Each end of a stator tooth needs a cap that keeps a 200 V coil off the steel and holds it in shape. One piece must serve both ends; 480,000 a year.

Datum: motor axis, tooth along +x, stack end at z = 0. The tooth is 11 mm wide from x = 37 to 51.5, with the yoke behind it; the tip's back is at x = 35.3. The stack has 2 mm holes at (55.5, ±5) and lugs 3 mm square, 0.25 high, at x = 44 and 55. Insulating film stands 2.6 mm out of the stack along the flanks, the least creepage allowed.

The coil, 102 turns of 0.67 mm wire, builds 3 mm over the cap at x = 37.6 and 6.7 at x = 51.2. At one end a board lies at z = 11.5, with a 2.3 mm hole at x = 53.1. Two 1.2 mm terminal pins stand at (53.3, ±4), tips at z = 14.3. Neighbouring caps follow every 30 degrees.

Glass-filled PBT in a V0 grade is stiff enough for winding and slows a flame. At this number it is moulded, parted on the face that lies on the stack.

The bridge over the tooth is 3.5 mm high. Its flanks rise 2.6 mm beside the film, then turn in with a 0.9 mm radius, so the wire bends gently and keeps its creepage. The inner cheek is 7.5 mm high and the outer one 11.5 mm; each stands about 1 mm above the coil beside it. The outer cheek is 26 mm wide, inside the 27.6 mm that a 30 degree pitch leaves.

Two pegs locate the cap in the stack, and shallow pockets clear the lugs. Behind the outer cheek a block grips the terminal pins in 1.14 mm holes, 4.2 mm deep, and slots lead the wire to them. The board's peg rises to z = 15, so it enters before the pins do.

The model, in FreeCAD:

```python
"""Insulator. An end cap: it is pegged to the end of the stack at z = 0, between the overhanging slot liners."""

import FreeCAD as App
import Part
from FreeCAD import Vector
from math import radians, tan

DRAFT_PLASTIC = 0.6
BREAK = 0.3
RIB_DRAFT = 10
TOOTH_W = 11
TOOTH_FROM = 37
YOKE_FROM = 51.5
TIP_BACK = 35.3
INTERLOCKS, INTERLOCK_W, INTERLOCK_H = [(44, 0), (55, 0)], 3, 0.25  # square half-sheared lugs, each in the pit of the next sheet
PILOTS = [(55.5, 5), (55.5, -5)]
CAP_PEG_D = 1.9
CAP_PEG_L = 3
CREEPAGE = 2.6  # from live metal to earth and between phases
BRIDGE_H, BRIDGE_R, CAP_FOOT = CREEPAGE + 0.9, 0.9, (6, 16, 1.5)  # the insulator's bridge; its foot on the yoke: depth, width, height
INNER_CHEEK, OUTER_CHEEK = (1, 12.6, 7.5), (1.5, 26, 11.5)  # depth, width, height
PIN_BLOCK, BOARD_POST, WIRE_SLOT = (3.6, 12, 7.5), (3.2, 4.4, OUTER_CHEEK[2]), 3.6  # on the outer cheek
TAIL_R = 53.3
TAIL_PITCH = 8
TAIL_PIN_D = 1.2
TAIL_PIN_IN = 4.2
TAIL_PRESS = 0.06
BOARD_PEG_R = 53.1
BOARD_PEG_D = 2
BOARD_PEG_L = 3.5


def lean(depth, draft):
    return depth * tan(radians(draft))


def rectangle(x, y, depth, width):
    """Corners of a rectangle centred on x, y, counterclockwise."""
    return [(x + i * depth / 2, y + j * width / 2) for i, j in ((-1, -1), (1, -1), (1, 1), (-1, 1))]


def drafted(points, z, height, draft):
    """A block on a counterclockwise outline at z, narrower toward its top."""
    up = Vector(0, 0, 1)
    base = [Vector(x, y, z) for x, y in points]
    top = []
    for k, p in enumerate(base):
        m = up.cross((p - base[k - 1]).normalize())
        n = up.cross((base[(k + 1) % len(base)] - p).normalize())
        top.append(p + (m + n) * (lean(height, draft) / (1 + m.dot(n))) + up * height)
    loops = [base, top] + [[base[k - 1], base[k], top[k], top[k - 1]] for k in range(len(base))]
    faces = [Part.Face(Part.makePolygon(loop + loop[:1])) for loop in loops]
    return Part.makeSolid(Part.makeShell(faces))


def rounded_square(x, y, z, width, r):
    """A square wire with rounded corners; width is between the centres of the corner arcs."""
    arcs = []
    for k, (i, j) in enumerate(((1, 1), (-1, 1), (-1, -1), (1, -1))):
        centre = Vector(x + i * width / 2, y + j * width / 2, z)
        arcs.append(Part.makeCircle(r, centre, Vector(0, 0, 1), 90 * k, 90 * k + 90))
    edges = []
    for k, arc in enumerate(arcs):
        edges += [Part.makeLine(arcs[k - 1].Vertexes[-1].Point, arc.Vertexes[0].Point), arc]
    return Part.Wire(edges)


def cones(places, d, z0, z1, draft):
    """Drafted pegs: d across at z0, narrower toward z1, with a chamfered tip."""
    tip = d / 2 - lean(abs(z1 - z0), draft)
    pins = []
    for x, y in places:
        pin = Part.makeCone(d / 2, tip, abs(z1 - z0), Vector(x, y, z0), Vector(0, 0, 1 if z1 > z0 else -1))
        pins.append(pin.makeChamfer(BREAK, [e for e in pin.Edges if abs(e.CenterOfMass.z - z1) < 1e-3]))
    return pins


def pin_places():
    return [(TAIL_R, side * TAIL_PITCH / 2) for side in (1, -1)]


flank, top = TOOTH_W / 2, TOOTH_W / 2 - lean(BRIDGE_H, DRAFT_PLASTIC)
depth, width, height = INNER_CHEEK

bridge = [(-flank, 0), (flank, 0), (top, BRIDGE_H), (-top, BRIDGE_H), (-flank, 0)]
profile = Part.Face(Part.makePolygon([Vector(TOOTH_FROM - 0.5, y, z) for y, z in bridge]))
cap = profile.extrude(Vector(YOKE_FROM - TOOTH_FROM + 1, 0, 0))
cap = cap.makeFillet(BRIDGE_R, [e for e in cap.Edges if abs(e.CenterOfMass.z - BRIDGE_H) < 1e-3 and abs(e.CenterOfMass.y) > 1])

side = [(TIP_BACK, width / 2), (TIP_BACK + depth, width / 2), (TOOTH_FROM, flank - 0.1)]
blocks = [drafted([(x, -y) for x, y in side] + side[::-1], 0, height, DRAFT_PLASTIC)]
for depth, width, height in (CAP_FOOT, OUTER_CHEEK, PIN_BLOCK, BOARD_POST):
    blocks.append(drafted(rectangle(YOKE_FROM + depth / 2, 0, depth, width), 0, height, DRAFT_PLASTIC))
cap = cap.multiFuse(blocks).removeSplitter()

# Slots lead the wire to the terminal pins
for x, y in pin_places():
    cap = cap.cut(drafted(rectangle(x, y, 2 * PIN_BLOCK[0], WIRE_SLOT), PIN_BLOCK[2], OUTER_CHEEK[2], -DRAFT_PLASTIC))
    cap = cap.cut(Part.makeCylinder((TAIL_PIN_D - TAIL_PRESS) / 2, TAIL_PIN_IN, Vector(x, y, PIN_BLOCK[2] - TAIL_PIN_IN)))

pegs = cones([(BOARD_PEG_R, 0)], BOARD_PEG_D, OUTER_CHEEK[2], OUTER_CHEEK[2] + BOARD_PEG_L, DRAFT_PLASTIC)
pegs += cones(PILOTS, CAP_PEG_D, 0, -CAP_PEG_L, DRAFT_PLASTIC)
cap = cap.multiFuse(pegs).removeSplitter()

for x, y in INTERLOCKS:
    mouth = rounded_square(x, y, 0, INTERLOCK_W, BREAK)
    floor = rounded_square(x, y, 2 * INTERLOCK_H, INTERLOCK_W, BREAK - lean(2 * INTERLOCK_H, RIB_DRAFT))
    cap = cap.cut(Part.makeLoft([mouth, floor], True, True))

result = cap.removeSplitter()
Part.show(result)
```
